Three nested compression springs push on this part, which passes their force to a Ø40 rod. The rod's end face is the datum. It has an M20 thread for one screw with a Ø30 head, 20 mm high, on a lock washer 3.4 mm thick.

The springs have inside diameters of 240, 188 and 144 mm and wires of 24, 22 and 18 mm. They end 28, 24 and 20 mm behind the datum, must stay centred, and push backwards with up to 14.0, 13.9 and 10.3 kN. The force varies with every cycle. A lid stands 45 mm behind the datum, and the part enters through a mouth of Ø292. It runs in a closed can. 300 a year are needed.

Everything here is round about the rod, so the disc is turned from C45. Three steps, each 4 mm high, centre the springs. They measure Ø236, Ø184 and Ø140, which leaves 2 mm inside each spring. The tops of the two outer steps are the seats of the middle and inner springs.

The steps also thicken the disc towards the middle, where the bending is. It is 14 mm at the rim and 26 mm beside the Ø70 hub. A strip estimate gives about 113 MPa at the hub under the full 38 kN.

The hub takes the rod in a socket 20 mm deep, so the rod stands square and the screw isn't bent. From behind, a Ø33 counterbore 24 mm deep hides the screw head and its washer, 23.4 mm together. The rear face lies 42 mm behind the rod's end, clear of the lid. At Ø278 the disc passes the mouth.

CAD program (CadQuery, mm):

```python
"""Spring disc. Its rear face lies on z = 0; the rod's end face, the datum, is at z = 42, and the rod runs to +z."""

import cadquery as cq

SLIP = 0.04  # the rod's radius under that of its socket
THREADS = {20: (2.5, 22, 33, 30, 17)}
ROD_D = 40
DISC_D = 278
DISC_T = 14
DISC_STEP = 4
DISC_HUB = (70, 24, 42, 62)
SPRINGS = {"Outer spring": (288, 24, 5.5, 640), "Middle spring": (232, 22, 6.25, 555), "Inner spring": (180, 18, 8, 540)}  # outside, wire, coils, free length

hub_d, head_z, rod_z, top = DISC_HUB
_, clearance_d, head_d, _, _ = THREADS[20]

plate = cq.Workplane("XY").circle(DISC_D / 2).extrude(DISC_T).edges("%CIRCLE").chamfer(1)

# A step centres each spring
for outside, wire, _, _ in SPRINGS.values():
    plate = (
        plate.faces(">Z").workplane()
        .circle(outside / 2 - wire - 2).extrude(DISC_STEP)
        .faces(">Z").edges().chamfer(1)
    )

# Hub
steps_top = DISC_T + len(SPRINGS) * DISC_STEP
plate = (
    plate.faces(">Z").workplane()
    .circle(hub_d / 2).extrude(top - steps_top)
    .faces(">Z").edges().chamfer(1)
)

# Socket for the rod, screw hole and room for the screw's head
plate = (
    plate.faces(">Z").workplane()
    .cboreHole(clearance_d, ROD_D + 2 * SLIP, top - rod_z)
    .cut(cq.Workplane("XY").circle(head_d / 2).extrude(head_z))
)
plate = plate.faces(">Z").edges(cq.selectors.RadiusNthSelector(0)).chamfer(1)
plate = plate.faces("<Z").edges(cq.selectors.RadiusNthSelector(0)).chamfer(0.5)

result = plate
```
